One end of our towing vehicle has a voice alarm where the other has a display. Please design the plate that carries the speaker and closes the opening in the sloping sheet-metal console.

Take the middle of the opening as datum. The opening is 201 mm wide and 139 mm high. The console has four 4.5 mm holes round it, at x ±106.5 and y ±55. Buttons and screws nearby leave a field 240 mm wide and 180 mm high.

The speaker is 68 mm square, weighs 150 g and sits behind the plate on the datum. It has M4 threads at x ±27, y ±27, and its mouth is 56 mm across. The sound must get out and fingers must stay out. Staff lean on the console, and the hall is dry and dusty. We need 200 a year.

This is a flat lid that has to hold 150 g, take a leaning hand and let sound through. I cut it by laser from 2 mm DC01, tumble it to take the edges off, and powder coat it. There is no fold, because it lies on the console all round.

At 226 × 163 mm it overlaps the opening by 12.5 mm at the sides and 12 mm above and below. That puts the four console holes on solid metal, 6.5 mm in from the plate's edge. The corners have a 6 mm radius, since hands pass over them.

All eight fixing holes are 4.5 mm, for M4. The sound leaves through 19 holes of 5 mm: one in the middle, six on a 20 mm circle and twelve on a 40 mm circle. The whole group is 45 mm across and so lies inside the speaker's 56 mm mouth. A finger can't enter a 5 mm hole.

The part in build123d (millimetres):

```python
"""Speaker panel."""

from math import cos, radians, sin
from build123d import *

SKIN = 2
SCREEN = (226, 163, 6)
SCREEN_HOLES = [(x, y) for x in (-106.5, 106.5) for y in (-55, 55)]
SPEAKER_HOLES = [(x, y) for x in (-27, 27) for y in (-27, 27)]
CLEAR = {3: 3.4, 4: 4.5, 5: 5.5, 6: 6.6, 8: 9, 10: 11}         # ISO 273 clearance holes


def circle_of(count, pcd, start=45):
    return [(pcd / 2 * cos(radians(start + 360 * k / count)), pcd / 2 * sin(radians(start + 360 * k / count))) for k in range(count)]


def holes(spots, d):
    """Round holes in the sketch in hand."""
    with Locations(*spots):
        Circle(d / 2, mode=Mode.SUBTRACT)


with BuildPart() as panel:
    with BuildSketch():
        RectangleRounded(*SCREEN[:2], 6)
        holes(SCREEN_HOLES + SPEAKER_HOLES, CLEAR[4])
        holes([(0, 0)] + circle_of(6, 20) + circle_of(12, 40), 5)
    extrude(amount=SKIN)

result = panel.part
```
